Two of these lift an unmanned helicopter of 64 kg at 1,150 rpm; 400 are needed a year, at low cost. The rotor's radius is 1,250 mm, of which a 2 mm tip plate on two M3 screws takes the last part. The blade turns on a bolt 120 mm from the mast, inside a 16 mm bush. Measured outward from that bolt, two cuffs of 100 × 30 × 5 mm carry the pull; they lie above and below the root from −15 to 85 mm, with inner faces 10 mm apart, and four 5 mm rivets pass through at 26, 42, 58 and 74 mm, 4.5 mm ahead of the bolt. For transport the blade folds 90° either way in a fork 42 mm wide, which closes 16 mm inboard of the bolt. It works in rain, dust and spray; a foam core, glued in, closes its hollow at the root, and the tip plate has a 2 mm drain hole.

Lift comes first. With a 95 mm chord, two blades at 1,150 rpm carry 627 N at a mean lift coefficient of about 0.6, well short of stall. The section is symmetrical and 11.5 mm thick.

One extrusion die in 6063-T6 gives that section along the whole length, with no moulds or lay-up. A solid nose brings weight forward and holds the rivets and tip threads; the rear is hollow, with skins of 1.4 mm or more. The centre of mass still lies behind the quarter chord, so flutter has to be tested.

The blade weighs about 1.4 kg and pulls 14 kN. Beside the outermost rivet hole some 270 mm² remain, so the pull alone makes about 50 MPa. Lift adds bending: both blades sit on one straight spindle, and 314 N on each raises it against the pull by about 1.3°, which the root has to give. Just outside the cuffs that makes roughly another 50 MPa. The sum of about 100 MPa stays below the yield of 170 MPa, but the load also swings with every turn, so the root needs a fatigue test before the blade flies.

The root is routed:
- flat to 10 mm thick as far as 87 mm, for the cuffs;
- 30 mm wide near the bolt, so that it folds within the fork;
- then flared out to the full chord.

White paint protects it.

The model, in CadQuery:

```python
"""Main blade."""

import math
import cadquery as cq

ROTOR_R = 1250
PITCH = {3: 0.5, 4: 0.7, 5: 0.8, 6: 1, 8: 1.25, 10: 1.5}


def tap(places, size, depth):
    """Blind threads, with the drill's hole below them."""
    return places.cboreHole(round(size - PITCH[size], 1), size, depth, depth + 2 * PITCH[size])


BLADE_BOLT_X = 120
CHORD = 95
BLADE_T = 11.5
BOLT_BEHIND = 29
ROOT_T = 10
CUFF = (100, 30, 5)
TIP_T = 2
BLADE_L, ROOT_R, BUSH_SEAT = ROTOR_R - BLADE_BOLT_X - TIP_T, CUFF[1] / 2, 16
ROOT_FLAT = CUFF[0] - ROOT_R + 2
RIVETS, RIVET_D = [(x, -4.5) for x in (26, 42, 58, 74)], 5  # through both cuffs and the blade's solid nose
TIP_SCREWS = [(-18, 0), (-8, 0)]


def airfoil():
    """NACA 0012 with a trailing edge of 1; the leading edge lies toward -y."""
    shares = [(1 - math.cos(math.pi * k / 28)) / 2 for k in range(29)]
    upper = [(c * CHORD - BOLT_BEHIND, 5 * BLADE_T * (0.2969 * c ** 0.5 - 0.126 * c - 0.3516 * c ** 2 + 0.2843 * c ** 3 - 0.0948 * c ** 4)) for c in shares]
    return upper[::-1] + [(y, -z) for y, z in upper[1:]]


HOLLOW = [(0, 3.5), (21, 3.5), (37, 2.25), (53, 0.6)]  # across the blade, half height: behind the solid nose, within skins of 1.4 or more
ROOT_NECK = 45
ROOT_FLARE = 60


def blade_hollow():
    points = [(y, -z) for y, z in HOLLOW] + HOLLOW[::-1]
    return (
        cq.Sketch()
        .polygon(points + points[:1])
        .vertices("<X").fillet(3.3)
        .reset()
        .vertices(">X").fillet(0.5)
        .reset()
    )


def blade_section(plane):
    points = airfoil()
    profile = plane.moveTo(*points[0])
    for start, end in ((0, 20), (20, 26), (26, 30), (30, 36), (36, 56)):  # flank, shoulder, nose, shoulder, flank
        profile = profile.spline(points[start + 1:end + 1], includeCurrent=True)
    return profile.close()


def blade_plan():
    lead, trail = -BOLT_BEHIND - 1, CHORD - BOLT_BEHIND + 1
    flare = ROOT_NECK + (trail - ROOT_R) * math.tan(math.radians(ROOT_FLARE))
    points = [
        (-ROOT_R, -ROOT_R), (30, -ROOT_R), (100, lead), (BLADE_L + 1, lead),
        (BLADE_L + 1, trail), (flare, trail), (ROOT_NECK, ROOT_R), (-ROOT_R, ROOT_R),
    ]
    return (
        cq.Sketch()
        .polygon(points + points[:1])
        .vertices("<X").fillet(ROOT_R - 0.1)
        .reset()
        .vertices(cq.selectors.BoxSelector((20, -20, -1), (50, 20, 1))).fillet(30)
        .reset()
    )


root_end = (-ROOT_R - 1, 0, 0)
length = BLADE_L + ROOT_R + 1
hollow = cq.Workplane("YZ", origin=root_end).placeSketch(blade_hollow()).extrude(length)
outline = cq.Workplane("XY", origin=(0, 0, -10)).placeSketch(blade_plan()).extrude(20)
flat = cq.Workplane("XY", origin=(-30, -40, ROOT_T / 2)).box(ROOT_FLAT + 30, 120, 10 - ROOT_T / 2, centered=False)

blade = (
    blade_section(cq.Workplane("YZ", origin=root_end))
    .extrude(length)
    .cut(hollow)
    .intersect(outline)
    .cut(flat)
    .cut(flat.mirror("XY"))
)

top = cq.Workplane("XY", origin=(0, 0, 10))
blade = blade.copyWorkplane(top).pushPoints([(0, 0)]).hole(BUSH_SEAT, 20)
blade = blade.copyWorkplane(top).pushPoints(RIVETS).hole(RIVET_D + 0.1, 20)

blade_end = cq.Workplane("YZ", origin=(BLADE_L, 0, 0))
blade = tap(blade.copyWorkplane(blade_end).pushPoints(TIP_SCREWS), 3, 8)

result = blade
```
